Lid and operating face of a mains module in a teaching bench. Students push plugs into it daily. 200 a year.

Datum: centre of the case, z from its base. The case is 162 × 281.2 and 110 high, with screw pilots in its front and rear walls at x ±54, z 102.

The face carries:
- main switch, nose 72 × 47, at (−25, 50); its terminals must stay covered
- double outlet for a 110 × 60 opening at (0, −88)
- five 12 mm safety sockets at y −40, 28 apart about x 0
- 16 mm fuse holders at (−56, −14), (−28, −14), (0, −14)
- M20 gland at (50, 90)
- M20 connectors at (−56, 120), (−16, 120); M16 at (20, 120), (64, 124)
- M4 earth stud, 4 mm hole, at (72, −130)

Sockets and outlet snap into panels up to 1.8 thick. Powder: 0.07 a face, 0.12 at most.

The snap-in devices limit the sheet. At 1.5 mm plus two coats of 0.12, the most there can be, it is 1.74, inside their 1.8, and it is the thicker sheet that stands up to daily plugging. I use DC01, laser-cut so that all the openings come in one pass, folded, then coated with the earth point masked.

The face is 168 × 285 with an 18 mm lip down at front and rear. The lips stiffen its front and rear edges and carry the 3.2 mm screw holes at z 102. Between them the sheet spans 282, with no fold at its sides. A 50 N push on the outlet bends it by 0.9 mm if the full width carries, and by 2.5 mm if only the two 29 mm strips beside the opening do; the strips then see about 100 MPa, against a yield of 140 for DC01. The sheet's underside is at z 112, so after 2 mm it rests on the case's side walls. Inside, the lips are 282 apart, 0.4 clear of the case on each side.

Round holes are 0.4 over their device, so that the coat doesn't close them: 12.4, 16.4 and 20.4. The main switch gets a 74 × 49 window, 1 mm clear all round its nose, which keeps its terminals under the sheet. About 11.6 mm of metal stays between the socket and fuse rows.

The part in build123d (millimetres):

```python
"""Power face."""

from build123d import *

UP = (0, 0, 1)
RIGHT = (1, 0, 0)
REAR = (0, 1, 0)
CUT = Mode.SUBTRACT
SIDES = (-1, 1)
CLEAR = {2.5: 2.9, 3: 3.4, 4: 4.5, 5: 5.5, 6: 6.6, 10: 10.5}
COAT_PLAY = 0.4
MODULE_W = 298
POWER_W = 168
MODULE_D = 285
CASE_H = 112  # the face's underside; the case's walls end 2 lower
FACE_T = 1.5
FACE_LIP = 18
FACE_Z = CASE_H + FACE_T
CASE_SCREW_IN = 30
CASE_SCREW_Z = 102
HANDLE_SPAN = 100
HANDLE_Y = 124
SOCKET_D = 12
SOCKET_HOLE, DEVICE_HOLE = SOCKET_D + COAT_PLAY, 16 + COAT_PLAY
FACE_EARTH_AT = (72, -130)
STUD_HOLE = 4
INVERTER_SIZE, PLC_SIZE, BREAKER_SIZE = (108, 128, 128), (182, 90, 87), (72, 84, 80)
NOSE = {"Inverter": INVERTER_SIZE[1], "PLC": 54, "Leakage breaker": 47}  # what stands through the face; the terminals stay under it
SUPPLY_24_SIZE, SUPPLY_12_SIZE, RELAY_SIZE = (159, 97, 30), (99, 82, 30), (45, 58, 48)
UNITS = {  # in each case: piece, middle, size, height of its standoffs
    "Inverter": [("Inverter", (0, 15), INVERTER_SIZE, 8)],
    "PLC": [("PLC", (0, 0), PLC_SIZE, 45)],
    "Button": [("24 V supply", (-50, 60), SUPPLY_24_SIZE, 8), ("12 V supply", (-70, -70), SUPPLY_12_SIZE, 8)],
    "Power": [("Leakage breaker", (-25, 50), BREAKER_SIZE, 35), ("Stop contactor", (-35, -62), RELAY_SIZE, 8)]}
BUTTON_X = [44 * (k - 2.5) for k in range(6)]
LAMP_Y, BUTTON_Y, SWITCH_Y, SOCKET_BELOW = 96, 36, -36, 28
STOP_AT, RESET_AT, BUZZER_AT, SELECTORS_AT = (100, SWITCH_Y), (100, -90), (-110, SWITCH_Y), [(-50, SWITCH_Y), (10, SWITCH_Y)]
LAMPS_AT, BUTTONS_AT = [(x, LAMP_Y) for x in BUTTON_X], [(x, BUTTON_Y) for x in BUTTON_X]
CONTROLS_AT = [*LAMPS_AT, *BUTTONS_AT, BUZZER_AT, *SELECTORS_AT]
POT_AT, FUSES_AT, DC_FUSES_AT = (105, 20), [(x, -14) for x in (-56, -28, 0)], [(55, -24), (55, -52)]
GLAND_AT, LINK_Y = (50, 90), 120
THICK_D = 10.5
LINK_D = 8
SIGNAL_D = 4
CONNECTORS = {  # panel thread, angle from the first key to the second, cable, and where on which face. No plug enters another kind's socket
    "Inverter link": (20, 60, LINK_D, {"Power": (-16, LINK_Y), "Inverter": (126, LINK_Y)}),
    "Button link": (20, 90, LINK_D, {"Power": (-56, LINK_Y), "Button": (126, LINK_Y)}),
    "PLC link": (20, 120, LINK_D, {"Button": (-126, LINK_Y), "PLC": (100, LINK_Y)}),
    "Output": (20, 150, LINK_D, {"Inverter": (105, 65)}),
    "Harness": (30, 60, THICK_D, {"PLC": (-120, 30)}),
    "Serial": (16, 60, SIGNAL_D, {"PLC": (-80, LINK_Y)}),
    "Dump": (16, 105, SIGNAL_D, {"Power": (20, LINK_Y)}),
    "Interlock": (16, 150, SIGNAL_D, {"Power": (64, LINK_Y + 4)})}
OUTLET_AT, OUTLET_CUT = (0, -88), (110, 60)
SOCKETS_AT = {
    "Inverter": [(35 * (k - 1.5), -88) for k in range(4)] + [(x, 15 + 24 * k) for x in (-118, -90) for k in range(-2, 3)],
    "PLC": [(20 * (k - 6.5), y) for y in (96, 74, -74, -96) for k in range(2, 14)][:-1],  # the last input has no socket: it is wired to the stop circuit
    "Button": [(x + 9.5 * s, y - SOCKET_BELOW) for x, y in CONTROLS_AT for s in SIDES] + [(30 * k, -98) for k in range(-4, 2)],
    "Power": [(28 * k, -40) for k in range(-2, 3)]}
FACE_HOLES = {
    "Inverter": [(POT_AT, DEVICE_HOLE)], "PLC": [],
    "Button": [(STOP_AT, 22.1 + COAT_PLAY), *((p, DEVICE_HOLE) for p in [*CONTROLS_AT, *DC_FUSES_AT, RESET_AT])],
    "Power": [(GLAND_AT, 20 + COAT_PLAY), *((p, DEVICE_HOLE) for p in FUSES_AT)]}


def seat(point, axis=UP, along=None):
    """The place whose z points along axis and whose x points along `along`."""
    return Plane(origin=point, x_dir=along or (REAR if abs(axis[0]) > 0.9 else RIGHT), z_dir=axis).location


def boss(d, start, axis, length, mode=Mode.ADD):
    """Feature: a cylinder from start along axis."""
    with Locations(seat(start, axis)):
        Cylinder(d / 2, length, align=(Align.CENTER, Align.CENTER, Align.MIN), mode=mode)


def bore(d, start, axis, depth):
    """Feature: a round hole with a flat floor."""
    boss(d, start, axis, depth, CUT)


def bent(line, t):
    """Section of a sheet that lies to the left of line, bent at an inner radius of one thickness."""
    near = [Vector(p) for p in line]
    ways = [(b - a).normalized() for a, b in zip(near, near[1:])]
    lefts = [Vector(-w.Y, w.X) for w in (ways[0], *ways, ways[-1])]
    far = [p + (m + n) * (t / (1 + m.dot(n))) for p, m, n in zip(near, lefts, lefts[1:])]
    with BuildSketch() as section:
        Polygon(*near, *far[::-1], align=None)
        for k in range(1, len(near) - 1):
            outer, inner = (near[k], far[k])[::1 if ways[k - 1].cross(ways[k]).Z > 0 else -1]
            fillet(section.vertices().sort_by_distance(outer)[0], 2 * t)
            fillet(section.vertices().sort_by_distance(inner)[0], t)
    return section.sketch


def folded(plane, line, t, span):
    """Feature: the bent section drawn on plane, between two distances along its normal."""
    low, high = span if isinstance(span, tuple) else (-span / 2, span / 2)
    extrude(plane.offset(low) * bent(line, t), high - low, dir=plane.z_dir)


def holes(d, points, z=0, depth=12):
    """Feature: upright holes that reach depth to each side of z."""
    with Locations(*[(x, y, z) for x, y in points]):
        Cylinder(d / 2, 2 * depth, mode=CUT)


def module_width(name):
    return POWER_W if name == "Power" else MODULE_W


def connectors(name):
    """The circular connectors on a module's face: kind, panel thread, place."""
    return [(use, d, faces[name]) for use, (d, _, _, faces) in CONNECTORS.items() if name in faces]


def case_screws(name):
    return [s * (module_width(name) / 2 - CASE_SCREW_IN) for s in SIDES]


name = "Power"

half, low = MODULE_D / 2, FACE_Z - FACE_LIP
with BuildPart() as face:
    folded(Plane.YZ, [(half, low), (half, FACE_Z), (-half, FACE_Z), (-half, low)], FACE_T, module_width(name))
    holes(SOCKET_HOLE, SOCKETS_AT[name], FACE_Z)
    for _, d, point in connectors(name):
        holes(d + COAT_PLAY, [point], FACE_Z)
    holes(STUD_HOLE, [FACE_EARTH_AT], FACE_Z)
    for point, d in FACE_HOLES[name]:
        holes(d, [point], FACE_Z)
    for piece, middle, size, _ in UNITS[name]:
        if piece in NOSE:
            with Locations((*middle, FACE_Z)):
                Box(size[0] + 2, NOSE[piece] + 2, 10, mode=CUT)
    if name == "Power":
        with Locations((*OUTLET_AT, FACE_Z)):
            Box(*OUTLET_CUT, 10, mode=CUT)
    else:
        holes(CLEAR[3], [(u * HANDLE_SPAN / 2, v * HANDLE_Y) for u in SIDES for v in SIDES], FACE_Z)
    for x in case_screws(name):
        bore(3.2, (x, -MODULE_D, CASE_SCREW_Z), REAR, 2 * MODULE_D)

result = face.part
```
